Design the holder that lets a wearer change a forearm prosthesis's lithium pack with one hand. The datum is the centre of the outer face; x runs toward the wrist.
- Pack: 61.4 × 27.4 × 14.2 mm, flush with the face. At its wrist end are two toes at y ±11.7, 2.3 mm wide, 1.2 mm proud and 1.5 mm under the face, and contact studs at y ±6, 5 mm deep. It hooks in there and swings down.
- Latch at the other end: 20 mm wide, 4.3 mm thick, 7 mm deep, sliding 1.8 mm on two 1.5 mm pins at y ±7.5, 3 mm deep. A spring 3.5 mm deep pushes it toward the pack, where its nose, 10 mm wide and 2 mm deep, locks in.
- Underneath: two contact leaves screwed at x 36.3, y ±6; an ejector leaf 7 mm wide and 0.3 mm thick, whose heel at x −6 must be held up against the pack's push; and two 1.1 mm leads.
- It is bonded in a shell seat of 80.2 × 32.2 mm, open along one long side; the elbow end leans in by 4.6 degrees.
- Flame-retardant; 2,000 a year.

So many small seats in one piece call for injection moulding, and the cells beside it for flame-retardant PC-ABS. The outline is 80 × 32 mm, 0.1 mm a side under the seat, with the same lean at the elbow end.

The well leaves the pack 0.25 mm a side and has a 1.2 mm floor. At the wrist end, pockets under a lip catch the toes, and windows beside them let the contact leaves reach the studs. The latch's pocket is 6.1 mm long, its 4.3 mm plus the travel, so the pocket's ends are its stops. A slide in the mould forms the pin holes.

Two straps under the floor hold the ejector's heel and the leads, each with a window above it for the core. Both ends are cored out, as lumps beside walls of 1.2 to 2 mm would sink. Elbow cores of 3 mm, a plain middle core and screw holes of 7.5 mm, which would do for the screws, would leave lumps of 3.5 to 4.5 mm at the elbow corners, between the contacts' windows and above the screw holes. So the elbow cores are 5 mm long, out to x −37.5, with a rib of only 22 mm between them; the middle core at the wrist end reaches in to x 32.5, 3.4 mm wide there; and the screw holes go 13.5 mm deep, to 1.9 mm under the face. The thickest spots left are about 3 mm, beside the toes' pockets and the screw holes and where the rib meets the latch's floor; a faint sink can still show there.

The weak spot is in the mould. The webs between toes and contacts leave the steel only 0.6 degrees where it shuts on the core. The pins that form the screw holes are slender too, 13.5 mm long and 1.75 mm across: they can bend, and must be easy to change.

CAD program (CadQuery, mm):

```python
"""Battery frame."""

import math
import cadquery as cq

BOND = 0.1  # moulded hole over what is bonded in it
PILOT = 1.75  # moulded hole for a 2.2 mm tapping screw
DRAFT, LEAST_DRAFT, SHUT_OFF, INSIDE_CORNER = 1, 0.6, 4, 0.5  # of mouldings; a window is drafted more where steel shuts on steel
BATTERY_TILT = 3.6
FRAME_LENGTH, FRAME_WIDTH, FRAME_END_DEPTH, FRAME_WALL, FRAME_CORNER, FRAME_EDGE = 80, 32, 10, 1.2, 1.2, 0.5
PACK_LENGTH = 61.4
PACK_WIDTH = 27.4
PACK_DEPTH = 14.2
PACK_PLAY = 0.25
LATCH_THICK = 4.3
LATCH_WIDTH = 20
LATCH_DEPTH = 7
LATCH_TRAVEL = 1.8
LATCH_WALL = 1.2
LATCH_NOSE_WIDTH = 10
LATCH_NOSE_DEPTH = 2
LATCH_PIN_D = 1.5
LATCH_PIN_Y = 7.5
LATCH_PIN_Z = -3
SPRING_Z = -3.5
TOE_Y = 11.7
TOE_WIDTH = 2.3
TOE_PROUD = 1.2
TOE_TOP = -1.5
FRAME_RIB_X, FRAME_RIB, FRAME_RIB_WIDTH = -37, 2.4, 22  # the rib ends short of the elbow cores
STUD_Y = 6
STUD_HEAD_D = 5
STUD_HEAD = 0.4
LEAF_THICK = 0.3
LEAF_WIDTH = 4.6
LEAF_RADIUS = 0.6
LEAF_BLADE = 10.6
LEAF_LEAN = 7
LEAF_SCREW_X = 36.3
EJECTOR_X = -6
EJECTOR_WIDTH = 7
EYE_X, EYE_D, EYE_LENGTH = 24, 2.8, 3  # a strap that holds the leads under the frame
EJECTOR_BRIDGE, FRAME_SKIN = 2.5, 1.5
FRAME_CORES = [(36.5, 0, 4, 7.4), (34.5, 0, 4, 3.4), *[(x, side * y, *size) for side in (-1, 1) for x, y, *size in ((36.5, 11.4, 4, 6.2), (-35, 13, 5, 3))]]  # x, y, length, width; the second reaches in between the contacts' windows


def lean(height, angle=DRAFT):
    return height * math.tan(math.radians(angle))


def rounded(length, width, radius):
    return cq.Sketch().rect(length, width).vertices().fillet(radius).reset()


WELL_LENGTH, WELL_WIDTH, FRAME_DEPTH = PACK_LENGTH + 2 * PACK_PLAY, PACK_WIDTH + 2 * PACK_PLAY, PACK_DEPTH + FRAME_WALL
LATCH_X = -WELL_LENGTH / 2 - LATCH_WALL
SPRING_X = LATCH_X - LATCH_THICK - LATCH_TRAVEL
LEAF_MID = LEAF_RADIUS + LEAF_THICK / 2
LEAF_X = PACK_LENGTH / 2 + STUD_HEAD + LEAF_THICK / 2 + LEAF_MID + LEAF_BLADE * math.sin(math.radians(LEAF_LEAN))  # its crest touches the stud


def frame_section(depth, margin=0.0):
    """The battery frame's outline that far under its face. Its elbow end leans more, as its seat in the shell must."""
    side, end = lean(depth, LEAST_DRAFT) - margin, lean(depth, BATTERY_TILT + DRAFT) - margin
    section = rounded(FRAME_LENGTH - side - end, FRAME_WIDTH - 2 * side, FRAME_CORNER + margin)
    return section.moved(cq.Location(cq.Vector((end - side) / 2, 0, -depth)))


def frame_windows():
    """Rooms of the contacts and pockets for the pack's toes, open to the frame's underside and into the well."""
    rooms = [(STUD_Y, STUD_HEAD_D + 0.6, LEAF_X, -FRAME_WALL), (TOE_Y, TOE_WIDTH + 2 * PACK_PLAY, WELL_LENGTH / 2 + TOE_PROUD + 0.1, TOE_TOP + 0.2)]
    windows = cq.Workplane()
    for y, width, back, top in rooms:
        sections = []
        for depth in (0, top + FRAME_DEPTH + 1):
            front, rear = WELL_LENGTH / 2 - 0.1 - lean(depth, SHUT_OFF), back + lean(depth, LEAST_DRAFT)
            section = cq.Workplane(origin=((front + rear) / 2, y, top - depth)).rect(rear - front, width + 2 * lean(depth, LEAST_DRAFT))
            sections.append(section.val())
        windows = windows.union(cq.Workplane(obj=cq.Solid.makeLoft(sections, True)))
    return windows.mirror("XZ", union=True)


STRAPS = [(EYE_X, EYE_LENGTH, EYE_D, EYE_D), (EJECTOR_X + EJECTOR_BRIDGE / 2, EJECTOR_BRIDGE, EJECTOR_WIDTH + 2 * BOND, LEAF_THICK + BOND)]  # x, length, and the width and height of the way through


def strap_ways():
    """A window in the well's floor over each strap."""
    ways = cq.Workplane()
    for x, length, width, height in STRAPS:
        rise = height + FRAME_WALL + 1
        spread = 2 * lean(rise, SHUT_OFF)
        ways = ways.union(
            cq.Workplane(origin=(x, 0, -FRAME_DEPTH - height))
            .rect(length + 0.4, width)
            .workplane(offset=rise)
            .rect(length + 0.4 + spread, width + spread)
            .loft(ruled=True)
        )
    return ways


def frame_well():
    well = (
        cq.Workplane()
        .placeSketch(rounded(WELL_LENGTH, WELL_WIDTH, 0.8))
        .extrude(-PACK_DEPTH, taper=LEAST_DRAFT)
        .faces("<Z")
        .edges()
        .fillet(INSIDE_CORNER)
    )
    # pocket of the latch, and the gate for its nose
    pocket = (
        cq.Workplane(origin=((LATCH_X + SPRING_X) / 2, 0, 0))
        .rect(LATCH_X - SPRING_X + 2 * lean(-SPRING_Z, LEAST_DRAFT), LATCH_WIDTH + 0.5)
        .extrude(-LATCH_DEPTH - INSIDE_CORNER, taper=LEAST_DRAFT)
        .faces("<Z")
        .edges()
        .fillet(INSIDE_CORNER)
    )
    gate = (
        cq.Workplane(origin=(LATCH_X, 0, 0))
        .rect(2 * LATCH_WALL + 1, LATCH_NOSE_WIDTH + 0.4)
        .extrude(-LATCH_NOSE_DEPTH - 0.2)
    )
    return well.union(pocket).union(gate)


def latch_pin_holes():
    return (
        cq.Workplane("YZ", origin=(-FRAME_LENGTH / 2, 0, 0))
        .pushPoints([(-LATCH_PIN_Y, LATCH_PIN_Z), (LATCH_PIN_Y, LATCH_PIN_Z)])
        .circle((LATCH_PIN_D + BOND) / 2)
        .extrude((FRAME_LENGTH - PACK_LENGTH) / 2)
    )


rooms = [frame_well(), frame_windows(), strap_ways(), latch_pin_holes()]
waist = lean(FRAME_END_DEPTH, LEAST_DRAFT)
frame = (
    cq.Workplane()
    .placeSketch(frame_section(0, -FRAME_EDGE), frame_section(FRAME_EDGE), frame_section(FRAME_END_DEPTH))
    .loft(ruled=True)
)

# the well, the seat of the contacts' feet, and a rib behind the latch
trough = (
    cq.Workplane(origin=(0, 0, -FRAME_END_DEPTH))
    .rect(WELL_LENGTH + 2 * FRAME_WALL, FRAME_WIDTH - 2 * waist)
    .extrude(FRAME_END_DEPTH - FRAME_DEPTH, taper=DRAFT)
    .faces("<Z")
    .edges("<Y or >Y")
    .fillet(2)
)
seat = (
    cq.Workplane(origin=(0, 0, -FRAME_END_DEPTH))
    .rect(FRAME_LENGTH / 2 - waist, 2 * STUD_Y + LEAF_WIDTH + 3 * FRAME_WALL, centered=(False, True))
    .extrude(FRAME_END_DEPTH - FRAME_DEPTH, taper=DRAFT)
)
rib = (
    cq.Workplane(origin=(FRAME_RIB_X, 0, -FRAME_END_DEPTH))
    .rect(FRAME_RIB, FRAME_RIB_WIDTH)
    .extrude(FRAME_END_DEPTH - FRAME_DEPTH, taper=DRAFT)
)
frame = frame.union(trough).union(seat).union(rib)

for x, length, width, height in STRAPS:  # for the leads, and for the ejector's heel
    frame = frame.union(
        cq.Workplane(origin=(x, 0, -FRAME_DEPTH))
        .rect(length, width + 3 * FRAME_WALL)
        .extrude(-height - FRAME_WALL, taper=DRAFT)
    )

# a way for the ejector's blade
frame = frame.cut(
    cq.Workplane(origin=(-FRAME_LENGTH / 2, 0, -FRAME_DEPTH))
    .box(FRAME_LENGTH / 2 + EJECTOR_X, EJECTOR_WIDTH + 1, FRAME_WALL + INSIDE_CORNER, centered=(False, True, False))
)
for room in rooms:
    frame = frame.cut(room)

for x, y, length, width in FRAME_CORES:  # both ends are cored out
    spread = lean(FRAME_DEPTH, LEAST_DRAFT)
    frame = frame.cut(
        cq.Workplane(origin=(x, y, -FRAME_SKIN))
        .placeSketch(
            rounded(length, width, 0.8),
            rounded(length + 2 * spread, width + 2 * spread, 0.8 + spread).moved(cq.Location(cq.Vector(0, 0, -FRAME_DEPTH))),
        )
        .loft(ruled=True)
    )

# deeper than the screws need, so that no lump stays above them
frame = frame.cut(
    cq.Workplane(origin=(0, 0, -FRAME_DEPTH))
    .pushPoints([(LEAF_SCREW_X, y) for y in (-STUD_Y, STUD_Y)])
    .circle(PILOT / 2)
    .extrude(13.5)
)

result = frame
```
